Backbone of a five-finger hand, 200 a year. x runs to the thumb, y to the palm, z up from the wrist, in mm.

- Four finger drives bolt against its back at y 5.5. Their knuckles are at x, z (39, 160), (14.5, 168), (-9.5, 158) and (-32, 143). From each knuckle, M2 screws sit at (±9.2, -20.8) and (0, -37.6). Two 16 mm wheels, 3.8 wide, stand 2.25 beyond that plane at (±5.5, -30).
- A flat slider moves over the palm side, so no screw or wheel may stand out there.
- The thumb unit turns about x 8, y 12, between bearing brackets at z 18 and 113. It needs x -7 to 22 clear, below z 37 only from x -4.5, and -9 to 24 above z 78. Swung out, the thumb lies across the plate's edge on its side, from y -0.2 toward the palm, between z 79 and 109.
- The foot stands on the wrist's deck at z 3. The wrist's M3 screws come up through it at x ±12, y -1 and 5.4, and reach 6 mm further.
- The back also carries the thumb's swing motor, 12 mm thick, about x -14.9, y 0.2 from z 33 to 93, a drive board and the wrist board. The palm side carries the slider's motor and guides, and a sensor board. The shells are screwed on near the edges.

Worst load: 5 kg, all reckoned at the longest fingertip of a level hand, 12.8 N m at the foot. The shell leaves 108 of width.

One plate should locate everything, so I mill it from 6061-T6, 12.4 mm thick and 102 wide. The palm side is cut first from the solid plate. The frame then lies on that face while the back is pocketed.

Behind the fingers the pockets leave a 2.9 mm web. Each drive seats on it and is held by countersunk screws from the palm. The wheels stand into small windows and stay 0.65 mm below the palm face, so the slider passes over them.

A long window, stepped wider at the top, lets the thumb unit turn. The edge on the thumb's side is cut back there for the thumb when it swings out.

The foot keeps its full thickness, so that the wrist's two rows of screws fit in it. At 12.8 N m, tilting about the foot's edge, the two far screws carry about 620 N each, on 6 mm of thread.

The part in build123d (millimetres):

```python
"""Palm frame."""

import math
from collections import namedtuple
from build123d import *

Y = Vector(0, 1, 0)
Z = Vector(0, 0, 1)
CUT = Mode.SUBTRACT
SIDES = (1, -1)
FAR = 200  # past every edge of the hand
PROXIMAL = 45
SPREAD_Z = -12  # spread pivot under the knuckle's axis
ROOTS = {"index": (39, 160), "middle": (14.5, 168), "ring": (-9.5, 158), "little": (-32, 143)}  # knuckle axes: x, z
SWING_X, SWING_Y, THUMB_Z = 8, 12, 96  # thumb's swing axis
PITCH = {1.6: 0.35, 2: 0.4, 2.5: 0.45, 3: 0.5, 4: 0.7, 8: 0.5}
HALL_Z = 7.3
JOINT_BOARD_HOLES = [(-7.8, 10.4), (-7.8, 31)]
HOUSING_FACE = 5.5
LEVER_SEAT = 8.4
WHEEL_Z = -30
Motor = namedtuple("Motor", "d head can tail shaft flats")  # the tail is the encoder, and the swing motor's brake
SWING_MOTOR = Motor(12, 20, 25, 15, 3, 2.4)
MODULE = 0.5
POCKET_X = (3.1, 7.9)
CUTTER_R = 1.6
MODULE_SCREWS = [(9.2, -20.8), (-9.2, -20.8), (0, -37.6)]
DRIVE_BOARD_HOLES = [(0, -28), (0, -61)]
BOSS_D = 4.2
THUMB_ROOT_Z = -26.5
TRUNNION_TOP = -9.5
SWING_FLOAT = 0.5  # the lower bearing locates the thumb; the upper one's outer ring may slide this far either way, more than the stack between the brackets strays
GEAR_Z = 18.5
GEAR_W = 4
GEAR_TEETH, IDLER_TEETH, PINION_TEETH, PINION_SHIFT = 52, 22, 12, 0.3
BRACKET_T = 5.5
BRACKET_R = 7.6
BRACKET_SCREW = 11.5
BLOCK_T = 10
SWING_BLOCK_AXIS = 5.3
BLOCK_SCREW = 6.6
SWING_SCREW_Z = 2.2
IDLER_SPAN, PINION_SPAN = MODULE * (GEAR_TEETH + IDLER_TEETH) / 2, MODULE * ((IDLER_TEETH + PINION_TEETH) / 2 + PINION_SHIFT)
PINION_Y = HOUSING_FACE - SWING_BLOCK_AXIS
IDLER_X = SWING_X - math.sqrt(IDLER_SPAN ** 2 - (SWING_Y - PINION_Y) ** 2)
PINION_X = IDLER_X - PINION_SPAN
PINION_NECK = 0.5
SWING_MOTOR_Z = GEAR_Z + GEAR_W + PINION_NECK + BLOCK_T
LOW_SEAT, HIGH_SEAT = GEAR_Z - 1, THUMB_Z - THUMB_ROOT_Z + TRUNNION_TOP  # inner faces of the swing bearings
LOW_BRACKET = LOW_SEAT + SWING_FLOAT  # its bearing lies on the seat's shoulder
LOCK_L = 11
SPREAD_MOTOR_X = -36.5
SPREAD_MOTOR_Z = 84
NUT_Z = 98
NUT_L = 5
NUT_SCREW = 5.2
THRUST_Z = 108.6
SLIDER_GUIDES = [(-9.5, 134), (-23.3, 70)]  # further apart along the stroke than the nut is from the index's link
SENSOR_BOARD_Z = 121.5
FRAME_BACK, FRAME_FACE, THUMB_PASS = -4, LEVER_SEAT, -0.8
DECK_TOP = 3
FRAME = [(-19, DECK_TOP), (19, DECK_TOP), (29, 12, 4), (46, 31, 6), (51, 43, 6), (51, 142.5, 2), (27, 142.5, 3.2), (27, 150.5, 2), (2, 150.5, 2), (2, 140.5, 3.2), (-21.5, 140.5, 2),
         (-21.5, 125.5, 3.2), (-45, 125.5, 2), (-51, 118, 4), (-51, 43, 6), (-46, 31, 6), (-29, 12, 4)]
FRAME_WINDOW = [(-11, LOW_SEAT, 3.2), (23, LOW_SEAT, 3.2), (23, 76), (25, 78, 3.2), (25, 112.6, 3.2), (-10, 112.6, 3.2), (-10, 78, 3.2), (-8, 76),
                (-8, 37.5, 3.2), (-5, 34, 2), (-5, 27.5, 2), (-11, 24, 3.2)]
FRAME_POCKETS = [[(0, LOW_SEAT), (-29.5, LOW_SEAT, 3.2), (-45.7, 35, 3.2), (-45.7, 105, 2), (-60, 105), (-60, 160), (60, 160), (60, 117.5), (-11, 117.5), (-11, 108), (0, 108)],
                 [(20, 20), (31.5, 20, 3.2), (44.5, 35, 3.2), (44.5, 72.5, 3.2), (20, 72.5), (20, 47), (29, 47, 2), (29, 41, 2), (20, 41)]]
WIRE_WINDOWS = [(-41, -32, 30.5, 38), (-19.5, -13, 110.5, 115.5)]
LIGHTENING = [(29.5, 41, 50, 69), (-29, -21, 42, 60)]
WHEEL_WINDOW, MOTOR_TROUGH = 6.3, 3.3  # half length and half width
LEVER_RELIEF = 0.4
FOOT_SCREWS = [(s * 12, y) for s in SIDES for y in (-1, 5.4)]
THUMB_CABLE_NOTCH, NOTCH_R = (5.5, 7.6), 3.5
PALM_BOARD = (-34, 121)  # the sixth drive board: its module origin
WRIST_BOARD_HOLES = [(-21, 14), (26, 14), (26, 44)]
SHELL_SCREWS, PALM_SCREW = [(-48, 100), (-48, 52), (48, 52)], (44, 115.2)


def rect(u0, u1, v0, v1, r=0):
    with BuildSketch(mode=Mode.PRIVATE) as s:
        with Locations(((u0 + u1) / 2, (v0 + v1) / 2)):
            RectangleRounded(abs(u1 - u0), abs(v1 - v0), r) if r else Rectangle(abs(u1 - u0), abs(v1 - v0))
    return s.sketch


def disc(r, *centres):
    with BuildSketch(mode=Mode.PRIVATE) as s:
        with Locations(*(centres or [(0, 0)])):
            Circle(r)
    return s.sketch


def polar(centre, r, angle):
    return (centre[0] + r * math.cos(math.radians(angle)), centre[1] + r * math.sin(math.radians(angle)))


def outline(*corners):
    """A polygon through (u, v); a third number rounds that corner."""
    with BuildSketch(mode=Mode.PRIVATE) as s:
        Polygon(*[c[:2] for c in corners], align=None)
        for c in corners:
            if len(c) > 2 and c[2]:
                fillet(s.vertices().sort_by_distance((*c[:2], 0))[0], c[2])
    return s.sketch


def band(*circles):
    """The outline of a band stretched round circles (u, v, radius), listed anticlockwise; radius 0 is a corner."""
    leave = [math.degrees(math.atan2(b[1] - a[1], b[0] - a[0]) - math.acos((a[2] - b[2]) / math.dist(a[:2], b[:2]))) for a, b in zip(circles, circles[1:] + circles[:1])]
    with BuildSketch(mode=Mode.PRIVATE) as s:
        with BuildLine():
            for k, (a, b) in enumerate(zip(circles, circles[1:] + circles[:1])):
                if a[2]:
                    CenterArc(a[:2], a[2], leave[k - 1], (leave[k] - leave[k - 1]) % 360)
                Line(polar(a, a[2], leave[k]), polar(b, b[2], leave[k]))
        make_face()
    return s.sketch


def extrude_y(sketch, y0, y1, mode=Mode.ADD):
    """A sketch in (x, z), from y0 to y1."""
    return extrude(Plane.XZ.offset(-min(y0, y1)) * sketch, abs(y1 - y0), dir=Y, mode=mode)


def turned(*profile, on=Plane.XY, mode=Mode.ADD):
    """A profile in (diameter, z), revolved about the plane's normal."""
    return revolve(on * (Plane.XZ * outline(*[(p[0] / 2, *p[1:]) for p in profile])), Axis(on.origin, on.z_dir), mode=mode)


Bore = namedtuple("Bore", "kind at way d depth pilot pilot_depth mouth")


def drilled(at, way, d, depth, mouth=0):
    return Bore("drill", at, way, d, depth, d, depth, mouth)


def tapped(at, way, d, depth, blind=True):
    return Bore("tap", at, way, d, depth, d - PITCH[d], depth + 3 * PITCH[d] * blind, 0)


def bore(holes):
    for h in holes:
        mouth = [(h.mouth, 0), (h.d, (h.mouth - h.d) / 2)] if h.mouth else [(h.d, 0)]
        pilot = [(h.pilot, h.depth), (h.pilot, h.pilot_depth)] if h.pilot_depth > h.depth else []
        turned((0, 0), *mouth, (h.d, h.depth), *pilot, (0, h.pilot_depth), on=Plane(h.at, z_dir=h.way), mode=CUT)


def motor_length(motor):
    return motor.head + motor.can + motor.tail


NUT_SCREWS = [(SPREAD_MOTOR_X + s * NUT_SCREW, NUT_Z + NUT_L / 2) for s in SIDES]
THRUST_SCREWS = [(x, THRUST_Z + NUT_L / 2) for x, _ in NUT_SCREWS]
SENSOR_BOARD_X = SWING_X - (PROXIMAL - HALL_Z)  # one Hall chip lies over the swing axis, the other before the little finger's link
SENSOR_BOARD_HOLES = [(SENSOR_BOARD_X + z, SENSOR_BOARD_Z - y) for y, z in JOINT_BOARD_HOLES]
FRAME_WEB = FRAME_FACE - HOUSING_FACE
PALM_BOARD_HOLES = [(PALM_BOARD[0] + x, PALM_BOARD[1] + z) for x, z in DRIVE_BOARD_HOLES]
PALM_BOARD_Y = HOUSING_FACE - 1
BRACKET_SCREWS = [(SWING_X + s * BRACKET_SCREW, z) for z in (LOW_BRACKET - BRACKET_T / 2, HIGH_SEAT + BRACKET_T / 2) for s in SIDES]
SWING_BLOCK_SCREWS = [(PINION_X + s * BLOCK_SCREW, SWING_MOTOR_Z - SWING_SCREW_Z) for s in SIDES]
SPREAD_BLOCK_SCREWS = [(SPREAD_MOTOR_X + s * BLOCK_SCREW, SPREAD_MOTOR_Z + BLOCK_T / 2) for s in SIDES]
LOCK_SCREW = (ROOTS["middle"][0], ROOTS["middle"][1] + SPREAD_Z - LOCK_L)
TROUGH = (PINION_X - MOTOR_TROUGH, PINION_X + MOTOR_TROUGH, SWING_MOTOR_Z - 1, SWING_MOTOR_Z + motor_length(SWING_MOTOR) + 1)  # the swing motor lies in it
TROUGH_FLOOR = PINION_Y + SWING_MOTOR.d / 2 + 0.2
SUNK = LEVER_RELIEF  # the modules' screws lie this far under the slider
FRAME_HOLES = [*[drilled((x + u, FRAME_FACE, z + v), -Y, 2.2, FRAME_WEB, mouth=4.5 + 2 * SUNK) for x, z in ROOTS.values() for u, v in MODULE_SCREWS],
               *[tapped((x, FRAME_FACE, z), -Y, 2, FRAME_WEB, blind=False) for x, z in [*SLIDER_GUIDES, *THRUST_SCREWS, LOCK_SCREW]],
               *[tapped((x, FRAME_FACE, z), -Y, 1.6, FRAME_WEB, blind=False) for x, z in SENSOR_BOARD_HOLES],
               *[tapped((x, FRAME_FACE, z), -Y, 2.5, 6.2) for x, z in [*BRACKET_SCREWS, PALM_SCREW]],
               *[drilled((x, FRAME_FACE, z), -Y, 2.2, FRAME_WEB, mouth=4.5) for x, z in SWING_BLOCK_SCREWS],
               *[drilled((x, HOUSING_FACE, z), Y, 2.2, FRAME_WEB, mouth=4.5) for x, z in SPREAD_BLOCK_SCREWS],
               *[drilled((x, FRAME_FACE, z), -Y, 2.7, FRAME_FACE - FRAME_BACK) for x, z in SHELL_SCREWS],
               *[tapped((x, PALM_BOARD_Y, z), Y, 1.6, FRAME_FACE - PALM_BOARD_Y, blind=False) for x, z in PALM_BOARD_HOLES],
               *[tapped((x, FRAME_BACK, z), Y, 1.6, 4.2) for x, z in WRIST_BOARD_HOLES],
               *[tapped((x, y, DECK_TOP), Z, 3, 7) for x, y in FOOT_SCREWS]]

with BuildPart() as p:
    extrude_y(outline(*FRAME), FRAME_BACK, FRAME_FACE)
    for pocket in FRAME_POCKETS:
        extrude_y(outline(*pocket), FRAME_BACK, HOUSING_FACE, CUT)
    extrude_y(disc(BOSS_D / 2, *PALM_BOARD_HOLES), PALM_BOARD_Y, HOUSING_FACE)
    extrude_y(outline(*FRAME_WINDOW), FRAME_BACK, FRAME_FACE, CUT)  # the thumb's module turns in it
    extrude_y(rect(SWING_X, FAR, 76, 112.6), THUMB_PASS, FRAME_FACE, CUT)  # the thumb lies here when it is swung out
    for z0, z1 in ((LOW_SEAT - BRACKET_T - 1.5, LOW_SEAT + 5), (HIGH_SEAT - 5, HIGH_SEAT + BRACKET_T + 1.5)):
        extrude_y(rect(SWING_X - 8.4, SWING_X + 8.4, z0, z1, CUTTER_R), SWING_Y - BRACKET_R - 0.4, FRAME_FACE, CUT)
    for x0, x1, z0 in ((-FAR, LOCK_SCREW[0] - 3.5, 142), (LOCK_SCREW[0] + 3.5, FAR, 143), (-FAR, -20.6, 127)):  # under the levers
        extrude_y(rect(x0, x1, z0, FAR, CUTTER_R), FRAME_FACE - LEVER_RELIEF, FRAME_FACE, CUT)
    extrude_y(band((*THUMB_CABLE_NOTCH, NOTCH_R), (THUMB_CABLE_NOTCH[0], -FAR, NOTCH_R)), FRAME_BACK, FRAME_FACE, CUT)  # the thumb's lead passes here with its plug
    for x, z in ROOTS.values():  # the worm wheels stand into these windows, and are greased through them
        for side in SIDES:
            extrude_y(rect(*(x + side * u for u in POCKET_X), z + WHEEL_Z - WHEEL_WINDOW, z + WHEEL_Z + WHEEL_WINDOW, CUTTER_R), HOUSING_FACE, FRAME_FACE, CUT)
    extrude_y(rect(*TROUGH, CUTTER_R), HOUSING_FACE, TROUGH_FLOOR, CUT)
    for window in WIRE_WINDOWS:
        extrude_y(rect(*window, 2), HOUSING_FACE, FRAME_FACE, CUT)
    for window in LIGHTENING:
        extrude_y(rect(*window, 3.2), HOUSING_FACE, FRAME_FACE, CUT)
    bore(FRAME_HOLES)

result = p.part
```
